Design the shaft that carries one driven wheel of a 40 kg indoor robot. Measure z outward from the drive bracket's face.

The reducer's 14 mm shaft ends at z 13. A sleeve of 14 mm bore with a 5 mm keyway runs over it, on to z 31.5. Two 6004 bearings (20 × 42 × 12) sit at z 36 to 48 and 52 to 64, with a loose spacer between their inner rings. The wheel hub starts against the outer bearing at z 64. Its 16 mm bore, also with a 5 mm keyway, ends at z 82, where a 4 mm washer and an M10 lock nut 11.4 high hold it. Inside z 36 the housing's bore is 34 mm.

The tyre's middle is at z 69 and its radius is 102 mm. Allow 400 N upward, 100 N sideways at the floor and 15 N m of drive torque. We need 80 a year.

The nut has to clamp hub, bearings and spacer as one stack, so the axle needs a shoulder: a 25 mm collar from z 32 to 36. The 20 mm seat stops at z 63.5, half a millimetre inside the outer bearing, and the 16 mm seat ends at 81, inside the hub. The clamp force therefore passes through the parts and never lands on either step.

At the hub's inner end the wheel bends the shaft with 400 × 5 + 100 × 102 = 12.2 N m. Counted as a 13 mm round, to allow for the 3 mm keyway, that is 57 MPa, and the drive torque adds 35 MPa of shear. In the 14 mm end, counted as 11 mm, the same 15 N m gives 57 MPa of shear. C45 carries both without hardening.

It is turned and threaded. Both key seats, 14 mm long, face the same way and are milled in one set-up. Only the bearing seat is ground, 0.005 mm over 20. A 7.7 mm relief ends the thread, and the steel is blackened.

The model, in FreeCAD:

```python
"""Axle."""

import FreeCAD as App
import Part
from FreeCAD import Vector


def turned(profile):
    """A (radius, z) profile revolved about z."""
    points = [Vector(r, 0, z) for r, z in profile]
    face = Part.Face(Part.makePolygon(points + points[:1]))
    return face.revolve(Vector(0, 0, 0), Vector(0, 0, 1), 360)


LEAD = 0.5  # chamfer on the shaft's outer corners
TIGHT = 0.005
WHEEL_BEARING = (20, 42, 12, 27)
WHEEL_SEAT_Z, BEARING_SPACER = 36, (25, 20.1, 4)
WHEEL_BEARING_Z = (WHEEL_SEAT_Z, WHEEL_SEAT_Z + WHEEL_BEARING[2] + BEARING_SPACER[2])
HUB_Z = WHEEL_BEARING_Z[1] + WHEEL_BEARING[2]
SLEEVE = (25, 14, 36.5)
KEY_W = 5
KEY_L = 14
KEY_SINK = 3
HUB_BORE = 16
HUB_RECESS = (28, 82)
AXLE_STEPS = [(SLEEVE[1] - 0.02, 14), (25, 32), (WHEEL_BEARING[0] + TIGHT, WHEEL_SEAT_Z), (HUB_BORE - 0.02, HUB_Z - 0.5), (10, HUB_RECESS[1] - 1), (0, 99)]
AXLE_RELIEF = (7.7, 3.15)  # behind the M10 thread
AXLE_KEYS = [(SLEEVE[1] / 2, 23), (HUB_BORE / 2, 72)]  # shaft radius, middle


def stepped(steps, lead=LEAD):
    """The outside of a shaft from its diameters and where each begins; every outer corner is chamfered."""
    points = []
    for before, (d, z), (after, end) in zip([0] + [d for d, _ in steps], steps, steps[1:]):
        points += [(d / 2 - lead, z), (d / 2, z + lead)] if d > before else [(d / 2, z)]
        points += [(d / 2, end - lead), (d / 2 - lead, end)] if d > after else [(d / 2, end)]
    return points


def shaft(outside):
    return turned(outside + [(0, outside[-1][1]), (0, outside[0][1])])


def keyway(x, middle):
    """A round-ended slot along z, cut outwards from x."""
    r = KEY_W / 2
    low, high = middle - KEY_L / 2 + r, middle + KEY_L / 2 - r
    a, b = Vector(x, r, low), Vector(x, r, high)
    c, d = Vector(x, -r, high), Vector(x, -r, low)
    wire = Part.Wire([
        Part.LineSegment(a, b).toShape(),
        Part.Arc(b, Vector(x, 0, high + r), c).toShape(),
        Part.LineSegment(c, d).toShape(),
        Part.Arc(d, Vector(x, 0, low - r), a).toShape(),
    ])
    return Part.Face(wire).extrude(Vector(KEY_W, 0, 0))


relief_d, relief_w = AXLE_RELIEF
start = AXLE_STEPS[-2][1]
axle = shaft(stepped(AXLE_STEPS))
axle = axle.cut(turned([(relief_d / 2, start), (6, start), (6, start + relief_w), (relief_d / 2, start + relief_w)]))
for radius, middle in AXLE_KEYS:
    axle = axle.cut(keyway(radius - KEY_SINK, middle))

result = axle.removeSplitter()
Part.show(result)
```
